A micro helicopter's servo moves a pushrod through this arm. Design the arm; heights are from the servo's top face, in millimetres.

- Output spline: acetal, 16 serrations, Ø2.9 over Ø2.6, from height 0 to 3.1.
- Retained by an M1.4 × 4 screw with a Ø3.2 head, in a pilot hole that runs from the spline's top down to −0.65.
- Pushrod: 0.7 wire with a bent end. Over ±45° the user wants a stroke of at least 8, or a gentler one of 6 to 7.5.
- Full travel ±90°. Two screw heads, Ø1.9 and 0.7 high, stand 4.46 from the axis and must be cleared.
- Room: height 7, screw head included.
- Stall torque 25 mN·m.
- Users change it in the field.
- Yearly need 300,000.

Stroke over ±45° is 1.41 times the radius. Holes at 6.5 and 4.8 therefore give 9.2 and 6.8, and at 0.8 across they let the wire turn.

The arm sits at the top of the hub. With the hub starting 0.25 above the servo, the arm's underside is at 2.75, so it clears the screw heads wherever the user sets it on the spline, and the wire's bent end has room below it. The hub is 5.6 across, which also misses them.

At stall the outer hole carries 25 / 6.5 = 3.85 N. At the hub's edge that bends the arm by 3.85 × 3.7 = 14 N·mm. A section 3.4 wide and 1.2 thick sees about 6 MPa, well within acetal's strength, and acetal lets the wire slide. It is injection moulded.

The splined bore is 0.02 tight, with a cone at its mouth to start it. It stops on the spline's top, leaving 0.85 of hub under the screw head.

CAD program (CadQuery, mm):

```python
"""Horn. Z = 0 is the hub's underside, 0.25 above the servo's top face.

CROWN (that top face), HORN_Z and SPLINE_TOP are heights from the underside of the servo's case.
"""

import math
import cadquery as cq

CROWN = 17.9
DRAFT = 0.6
PRESS = 0.02
LEAD_IN = 0.1
SPLINE_TIP, SPLINE_ROOT, SPLINE_TEETH, SPLINE_TOP = 2.9, 2.6, 16, 21.0
HORN_Z, HORN_HEIGHT, HORN_HUB = CROWN + 0.25, 3.7, 5.6
ARM_REACH, ARM_WIDTH, ARM_THICK, ARM_BLEND, ARM_ROUND = 8.3, 3.4, 1.2, 0.5, 0.2
ROD_HOLE, ROD_RADII = 0.8, (4.8, 6.5)
HORN_CLEAR = 1.5


def level(z):
    return cq.Workplane("XY", origin=(0, 0, z))


def polar(radius, degrees):
    return radius * math.cos(math.radians(degrees)), radius * math.sin(math.radians(degrees))


def spline_outline(grow=0.0):
    step = 360 / SPLINE_TEETH
    corners = ((SPLINE_ROOT, -0.4), (SPLINE_TIP, -0.12), (SPLINE_TIP, 0.12), (SPLINE_ROOT, 0.4))
    points = [polar((across + grow) / 2, (tooth + along) * step) for tooth in range(SPLINE_TEETH) for across, along in corners]
    return level(0).polyline(points).close()


arm_under = HORN_HEIGHT - ARM_THICK
arm = level(arm_under).center(ARM_REACH / 2, 0).slot2D(ARM_REACH, ARM_WIDTH).extrude(ARM_THICK)
hub = level(arm_under).circle(HORN_HUB / 2).extrude(-arm_under, taper=DRAFT)

horn = (
    level(arm_under)
    .circle(HORN_HUB / 2)
    .extrude(ARM_THICK)
    .union(arm)
    .edges("|Z")
    .edges("<X")
    .fillet(ARM_BLEND)
    .faces(">Z")
    .edges()
    .fillet(ARM_ROUND)
    .union(hub)
    .copyWorkplane(level(HORN_HEIGHT))
    .pushPoints([(radius, 0) for radius in ROD_RADII])
    .hole(ROD_HOLE)
    .pushPoints([(0, 0)])
    .hole(HORN_CLEAR)
    .cut(spline_outline(-PRESS).extrude(SPLINE_TOP - HORN_Z))
    .cut(cq.Workplane(obj=cq.Solid.makeCone(SPLINE_TIP / 2 + LEAD_IN, SPLINE_ROOT / 2 - LEAD_IN, 3.5 * LEAD_IN)))
)

result = horn
```
